Design a cover that keeps dirt and fingers off a folding-leg mechanism on the side of a drone's hub. Datum: the hub's centre, x outward, z up from the booms' plane.

Two 6 mm cheek plates stand at y = ±19. Their top edges, at z = 17.5, have M3 threads at x = 134 and 172. The hub's top plate, upper face at z = 19, covers everything within a radius of 158 and has clearance holes over the inner threads. At z = 9 the cheeks reach out to x = 222. All that moves, between the cheeks and on their outer faces, stays below z = 5, and the leg swings up and out there.

A dome's flange ends at a radius of 107. On one side a socket holder is screwed to the cheek: between x = 154 and 190 it reaches 28.7 from the centre line, up to z = 16. Further out, its top lies at z = 8.5. The opposite hand must fit the same cover.

Loads are propeller wash and handling. 160 a year.

The cover is a rounded shell with curves in every direction. At 160 a year a mould would not pay, so it is printed in PA12 powder, open underneath, with a wall of 1.6 mm at the skirt and the roof and up to 2.3 mm round the shoulder.

In plan it runs from x = 110, 3 mm clear of the dome's flange, to 231, past the cheeks at the skirt's height. It is widest, a little over 90 mm, near x = 145 and narrows outward, while still clearing the holder's screws. It is symmetrical about the x axis, so one shape serves both hands.

The skirt goes down to z = 9, which leaves 0.5 mm over the socket holder. Over the hub it is cut away to z = 19 within a radius of 159, so it sits on the top plate and clears its rim by 1 mm.

Four 7 mm bosses hang from the roof. The inner pair stands on the plate at 19 and the outer pair on the cheeks at 17.5, so tightening the screws doesn't pull the roof down.

The cover keeps dirt and fingers off only from above. The links and sliding pins move below its skirt, where a hand can reach them from the sides and from beneath and be pinched. A longer skirt would meet the socket holder, and a floor would meet the leg. So each cover carries a hand-crushing warning on its roof, midway between the screws, and hands stay clear while the legs fold. The warning is a yellow polyester label, ISO 7010 W024, with 25 mm sides and an adhesive for rough plastic. It lies in a seat 0.4 mm deep, which keeps propeller wash from lifting its edges and leaves 1.2 mm of roof under it. One corner points to the hub, so the sign is upright for someone who stands facing the leg. Dust thrown up in landing gets in the same way, so the links, the pins and their slots must be brushed clean after flights from loose ground, with the batteries unplugged.

The model, in CadQuery:

```python
"""Retract hood."""

import cadquery as cq

M3_CLEAR = 3.2
STACK = 35
HUB_R, PLATE = 158, 1.5
INNER = STACK / 2
OUTER = INNER + PLATE
BOSS_D = 7
HOOD_PLAN = [(110, 0), (111, 18), (118, 34), (138, 45), (160, 42), (179, 33), (201, 31), (219, 31), (229.5, 23), (231, 0)]  # x, half width
HOOD_ROWS, HOOD_WALL = [(9, 0), (20, 0), (30, 1), (37, 4), (40, 8)], 1.6  # height, inset
HOOD_SCREWS_X = (134, 172)
LABEL_SEAT, LABEL_DEPTH = 27, 0.4  # side of the triangular seat, for a label with 25 mm sides
CHEEK_Y = 19


def hood_outline(z, inset):
    ring = [cq.Vector(x, y, z) for x, y in HOOD_PLAN] + [cq.Vector(x, -y, z) for x, y in HOOD_PLAN[-2:0:-1]]
    inward = [((b - p).normalized() + (p - a).normalized()).normalized().cross(cq.Vector(0, 0, 1)) for a, p, b in zip(ring[-1:] + ring, ring, ring[1:] + ring)]
    run = [0]
    for a, b in zip(ring, ring[1:] + ring):
        run.append(run[-1] + (b - a).Length)
    edge = cq.Edge.makeSpline([p + n * inset for p, n in zip(ring, inward)], periodic=True, parameters=run)
    return cq.Wire.assembleEdges([edge])


roof = HOOD_ROWS[-1][0] - HOOD_WALL
outside = cq.Solid.makeLoft([hood_outline(z, inset) for z, inset in HOOD_ROWS])
inside = cq.Solid.makeLoft([hood_outline(z - HOOD_WALL, inset + HOOD_WALL) for z, inset in HOOD_ROWS])
hood = (
    cq.Workplane(obj=outside)
    .cut(cq.Workplane(obj=inside))
    .cut(cq.Workplane("XY").circle(HUB_R + 1).extrude(OUTER))  # the skirt stops at the top plate
)

for x, seat in zip(HOOD_SCREWS_X, (OUTER, INNER)):
    screws = cq.Workplane("XY", origin=(0, 0, seat)).pushPoints([(x, CHEEK_Y), (x, -CHEEK_Y)])
    hood = hood.union(screws.circle(BOSS_D / 2).extrude(roof + 0.5 - seat))
    hood = hood.cut(screws.circle(M3_CLEAR / 2 + 0.1).extrude(roof, combine=False))

corner = LABEL_SEAT / 3 ** 0.5  # from the seat's middle
label = (
    cq.Workplane("XY", origin=(sum(HOOD_SCREWS_X) / 2, 0, HOOD_ROWS[-1][0]))
    .polyline([(-corner, 0), (corner / 2, -LABEL_SEAT / 2), (corner / 2, LABEL_SEAT / 2)])
    .close()
    .extrude(-LABEL_DEPTH)
)
hood = hood.cut(label)  # seat of the hand-crushing warning

result = hood
```
